- Seat for one end of a conveyor roller's fixed axle, on the upright face of a steel deck beam.
- Datum: the roller's axis.
- Axle: 15 mm round, with two upright flats 12 mm apart over its last 8 mm. Its end meets the beam's face, where a screw holds it endwise.
- The roller must drop in from above, and its axle must not turn.
- Load's underside: 25.4 mm above the axis. Beam's foot: 39.6 mm below it.
- Worst roller, next to the chain motor: 1.6 kN down and 1.6 kN sideways.
- 3,200 a year.

With 3,200 a year, the seat should be one cut and nothing more. It is a 32 mm square of 6.35 mm S235, laser-cut, with a slot open at the top. The thickness stays within the 8 mm of flats.

The slot is 12.4 mm wide. The flats slide in with 0.4 mm of play and can't turn when the end screw is tightened. Its floor lies 7.5 mm below the axis, so the round underside of the axle lands there and sets the roller's height. Below it 14 mm of steel remains. Bevels of 4 mm open the mouth to about 20 mm, which helps when a long roller is lowered into two seats at once.

The sideways pull bends one cheek, 9.8 mm wide. At the slot's floor that is 1,600 x 7.5 = 12 N m on 102 mm³, or 118 MPa, even without help from the beam behind.

The top ends 10.4 mm above the axis, 15 mm under the load.

The model, in CadQuery:

```python
"""Axle cradle. Its origin lies on the roller's axis"""

import cadquery as cq

PAD_T = 6.35
ROLLER_D = 50.8
ROLLER_TOP = 385
AXLE_D = 15
AXLE_FLATS = (12, 8)
CRADLE, CRADLE_TOP, CRADLE_PLAY, CRADLE_LEAD = (32, 32), 370, 0.4, 4  # each axle drops into two cradles, which carry it and keep it from turning
ROLLER_Z = ROLLER_TOP - ROLLER_D / 2

top, slot = CRADLE_TOP - ROLLER_Z, AXLE_FLATS[0] + CRADLE_PLAY
axle_slot = (
    cq.Workplane("XY")
    .polyline([
        (-slot / 2 - CRADLE_LEAD, top),
        (-slot / 2, top - CRADLE_LEAD),
        (-slot / 2, -AXLE_D / 2),
        (slot / 2, -AXLE_D / 2),
        (slot / 2, top - CRADLE_LEAD),
        (slot / 2 + CRADLE_LEAD, top),
    ])
    .close()
    .extrude(PAD_T)
)
cradle = (
    cq.Workplane("XY")
    .center(0, top - CRADLE[1] / 2)
    .rect(*CRADLE)
    .extrude(PAD_T)
    .edges("|Z").edges("<Y").fillet(3)
    .cut(axle_slot)
)

result = cradle
```
